Twelve of these a year, two to a machine. Each holds one edge of a polycarbonate cab screen, 10 mm thick, against the steel behind it.

Datum: the middle of a row of four holes in the screen, on its front face. The holes are 12 mm across, at 70 and 210 mm either side of the datum, and their line runs 30 mm from the screen's edge. M10 hexagon bolts, 16 mm across flats, come in from the front and clamp with about 5 kN each. Polycarbonate yields near 60 MPa and creeps well below that.

A moving part of the turret passes in front, so nothing may stand more than 40 mm off the screen, bolt heads included. Wet grit and stones are normal. The screen will be replaced underground when it is scratched.

Bare bolt heads are the problem. A 16 mm head over a 12 mm hole bears on only 88 mm², so 5 kN presses at 57 MPa, right at the plastic's yield.

One steel strip under all four heads cures that. At 5 mm thick it spreads each load to a circle of about 26 mm, some 420 mm², and the pressure drops to 12 MPa. It also holds the edge between the bolts, which loose washers would not, and it is one piece to pick up instead of four.

The strip is 490 × 40 mm: 35 mm beyond the end holes, and 10 mm short of the screen's edge. Its holes are 11 mm. With the bolt heads it stands under 12 mm off the screen, well inside the 40 mm allowed.

I cut it from S355 plate, break the edges because hands meet them, and paint it. The same strip serves both edges.

CAD program (CadQuery, mm):

```python
"""Screen strip."""

import cadquery as cq

CLEAR = {3: 3.2, 6: 6.6, 10: 11, 12: 13.5, 16: 17.5, 20: 22, 24: 26}
SCREEN_STRIP = (40, 5)
SCREEN_BOLT_PITCH = 140
DASH_XS = (335, 825)


def plate(w, h, t, d, points):
    """A rectangular plate about its middle, with holes of one size."""
    return (
        cq.Workplane("XY")
        .rect(w, h)
        .pushPoints(points)
        .circle(d / 2)
        .extrude(t)
    )


SCREEN_BOLT_XS = [(k - 1.5) * SCREEN_BOLT_PITCH for k in range(4)]


def make_screen_strip():
    return plate(DASH_XS[1] - DASH_XS[0], *SCREEN_STRIP, CLEAR[10], [(x, 0) for x in SCREEN_BOLT_XS])


result = make_screen_strip()
```
